Upper deck of a mobile robot base; it ties two side frames together and carries the electronics. Needed: 1,500 a year.

- Datum: x from the centreline, y rearward from the axle, z from the frames' top flanges (mm).
- Frames: M6 at x ±115, y −122, −48, 50, 118. Payload posts with M6 studs at (±122, ±140); 590 N in all goes straight down into the frames.
- Controller case hangs below: M4 at (±87, ±55) and (±87, 0). Its 148 × 132 board lifts out upward. A lid, 160 × 168 about (0, 13), shuts the way out from above; the screws at (±87, 0) hold it by two ears, 20 wide, that reach out to x ±94.
- Main lidar above: M3 at (±30, −140) and (±30, −80). Its lead goes down at (0, −110), and the two front lights' leads at (±80, −100).
- A low lidar 55.6 wide rises through the front, back to y −143.
- Sockets: 28 × 11 at (0, 154), with a flange 49 × 14 and M3 screws 42 apart in x; 13 × 8 at (±17, 173), with flanges 33 × 11 and M3 screws 26 apart.
- Shell supports: M4 standoffs at (±112, ±28).
- Skin panels screw on with M3, 21 up: front at x ±139.5, face y −197; rear at x ±84, face y 206.
- Spills must not reach the motor driver below the rear.

The posts' load passes straight through into the frames, so the deck mainly ties them and carries light units. That allows aluminium: 5052, which bends well, 3.04 mm thick, laser cut and folded.

- **Hatch.** An opening of 152 × 162 mm lets the 148 × 132 mm board out and hands in to its plugs. It leaves a side rail 54 mm wide for the frame and case screws.
- **Front cut-out.** It is 59 mm wide, 1.7 mm clear of the low lidar on each side. Its rear corners have a radius of 10 mm, which leaves 3.5 mm of metal beside the main lidar's two front holes, at x ±30.
- **Rear.** It stays closed except for socket openings 1 mm larger than the sockets, whose flanges cover them. It is then a roof over the driver. The flanges overlap the openings' long edges by only 1 mm, and laid dry they would let a puddle creep under them. So each flange is bedded in silicone sealant when its socket is screwed down, with an unbroken bead round the opening and round each screw hole. The sealant is a neutral-curing one, as the acid that the common kind gives off corrodes contacts. A socket that is replaced has to be cut free and bedded anew.
- **Tabs.** Four are bent up from the same sheet for the panels' screws, with an inner radius of 4 mm and clinch nuts.

The model, in build123d:

```python
"""Deck. Here z is measured from the floor, and the frames' top flanges lie at z = 166."""

from build123d import *

COVER_SCREW_PITCH = (224, 56)
PANEL_SCREW_X = 139.5
PANEL_SCREW_Z = 187
PANEL_TAB_Y = -197
REAR_SCREW_X = 84
REAR_TAB_Y = 206
FRAME_SCREW_X = 115
FRAME_SCREW_YS = (-69, -39)
DECK_SCREW_YS = (-122, -48, 50, 118)
DECK_Z, DECK_T, DECK_R = 166, 3.04, 4
DECK_EDGE = [(160, -165), (160, -112), (130, -96), (130, 96), (138, 110), (138, 168), (104, 196)]
CASE_SCREW_PITCH = (174, 110)
CASE_HATCH, CASE_HATCH_Y = (152, 162), 13  # with the lid off, the plugs are reached and the board comes out
LIDAR_Y = -110
LIDAR_PITCH = 60
LOW_LIDAR_Y = -167
HARNESS_SOCKET, HARNESS_Y, USB_SOCKET, USB_X, USB_Y = ((28, 11), 42, 8, 12), 154, ((13, 8), 26, 2, 14), 17, 173
POST_X = 122
POST_Y = 140
SIDES = (-1, 1)
CLEAR = {2: 2.4, 2.2: 2.5, 2.5: 2.9, 3: 3.4, 4: 4.5, 5: 5.5, 6: 6.6, 8: 9}  # clearance holes, ISO 273
CLINCH = {3: (4.2, 6.3, 1.5), 4: (5.4, 7.9, 2), 5: (6.4, 8.7, 2), 6: (8.7, 11, 4)}  # self-clinching nuts: hole, body, height
STANDOFF = {3: 4.2, 4: 7.1}  # holes for self-clinching standoffs


def both(points):
    """The points and their mirror images about x = 0."""
    return [(side * p[0], *p[1:]) for p in points for side in SIDES]


def square(a, b, x=0, y=0):
    """The corners of a rectangle a by b about (x, y)."""
    return [(x + i * a / 2, y + j * b / 2) for j in SIDES for i in SIDES]


def mirrored(points):
    """A whole outline from its half at +x."""
    return [*points, *[(-x, y) for x, y in reversed(points)]]


def level(z):
    return Plane.XY.offset(z)


def across_y(y):
    """A sketch plane at that y, with x and z as its axes; it looks toward -y."""
    return Plane.XZ.offset(-y)


def discs(points, d):
    """A sketch of round holes or bosses."""
    with BuildSketch() as sketch:
        with Locations(*points):
            Circle(d / 2)
    return sketch.sketch


def outline(points, radii=0):
    """A polygon with one radius at every corner, or a radius for each."""
    radii = radii if isinstance(radii, (list, tuple)) else [radii] * len(points)
    turns_left = sum(a[0] * b[1] - a[1] * b[0] for a, b in zip(points, [*points[1:], points[0]])) > 0
    with BuildSketch() as sketch:
        Polygon(*(points if turns_left else points[::-1]), align=None)
        for point, radius in zip(points, radii):
            if radius:
                fillet(sketch.vertices().sort_by_distance(point)[0], radius)
    return sketch.sketch


def patch(x0, y0, x1, y1, radii=0):
    return outline([(x0, y0), (x1, y0), (x1, y1), (x0, y1)], radii)


def strip(points, t, r):
    """The section of a bent sheet: the points follow one face, and the metal lies to their left."""
    ways = [(Vector(b) - Vector(a)).normalized() for a, b in zip(points, points[1:])]
    lefts = [Vector(-w.Y, w.X) for w in ways]
    other = [tuple(Vector(p) + (a + b) * (t / (1 + a.dot(b))))[:2] for p, a, b in zip(points, lefts[:1] + lefts, lefts + lefts[-1:])]
    outer = [a.cross(b).Z > 0 for a, b in zip(ways, ways[1:])]
    return outline([*points, *other[::-1]], [0, *[r + t * o for o in outer], 0, 0, *[r + t * (not o) for o in outer[::-1]], 0])


POSTS = square(2 * POST_X, 2 * POST_Y)
DECK_SCREWS, FRAME_SCREWS = (both([(FRAME_SCREW_X, y) for y in ys]) for ys in (DECK_SCREW_YS, FRAME_SCREW_YS))
PANEL_SOCKETS = [(HARNESS_SOCKET, (0, HARNESS_Y)), *[(USB_SOCKET, p) for p in both([(USB_X, USB_Y)])]]
SOCKET_SCREWS = [(x + s * kind[1] / 2, y) for kind, (x, y) in PANEL_SOCKETS for s in SIDES]
COVER_SCREWS = square(*COVER_SCREW_PITCH)
CASE_SCREWS = square(*CASE_SCREW_PITCH)
LIDAR_SCREWS = square(LIDAR_PITCH, LIDAR_PITCH, 0, LIDAR_Y)
CASE_LID_SCREWS = both([(CASE_SCREW_PITCH[0] / 2, 0)])

with BuildPart() as part:
    with BuildSketch(level(DECK_Z)):
        add(outline(mirrored(DECK_EDGE), 6))
        add(patch(-29.5, -200, 29.5, LOW_LIDAR_Y + 26, [0, 0, 10, 10]), mode=Mode.SUBTRACT)  # round the low lidar
        with Locations((0, CASE_HATCH_Y)):
            RectangleRounded(*CASE_HATCH, 3, mode=Mode.SUBTRACT)
        for (body, *_), at in PANEL_SOCKETS:  # their flanges, bedded in sealant, shut these, so the deck is a roof over the driver
            with Locations(at):
                RectangleRounded(body[0] + 1, body[1] + 1, 1, mode=Mode.SUBTRACT)
        add([patch(s * 44, -124, s * 92, -82, 10) for s in SIDES], mode=Mode.SUBTRACT)  # windows for leads and hands
        for places, d in ((DECK_SCREWS + POSTS, CLEAR[6]), (CASE_SCREWS + CASE_LID_SCREWS, CLEAR[4]), (COVER_SCREWS, STANDOFF[4]), (LIDAR_SCREWS, CLEAR[3]),
                          (SOCKET_SCREWS, CLINCH[3][0]), ([(0, LIDAR_Y)], 26)):
            add(discs(places, d), mode=Mode.SUBTRACT)
    extrude(amount=DECK_T)
    top = PANEL_SCREW_Z + 6
    for s in SIDES:  # tabs for the panels' upper screws
        extrude(Plane.YZ.offset(s * PANEL_SCREW_X) * strip([(PANEL_TAB_Y, top), (PANEL_TAB_Y, DECK_Z), (-160, DECK_Z)], DECK_T, DECK_R), amount=6.5, both=True)
        extrude(Plane.YZ.offset(s * REAR_SCREW_X) * strip([(190, DECK_Z), (REAR_TAB_Y, DECK_Z), (REAR_TAB_Y, top)], DECK_T, DECK_R), amount=8, both=True)
    extrude(across_y(PANEL_TAB_Y) * discs(both([(PANEL_SCREW_X, PANEL_SCREW_Z)]), CLINCH[3][0]), amount=-DECK_T, mode=Mode.SUBTRACT)
    extrude(across_y(REAR_TAB_Y) * discs(both([(REAR_SCREW_X, PANEL_SCREW_Z)]), CLINCH[3][0]), amount=DECK_T, mode=Mode.SUBTRACT)

result = part.part
```
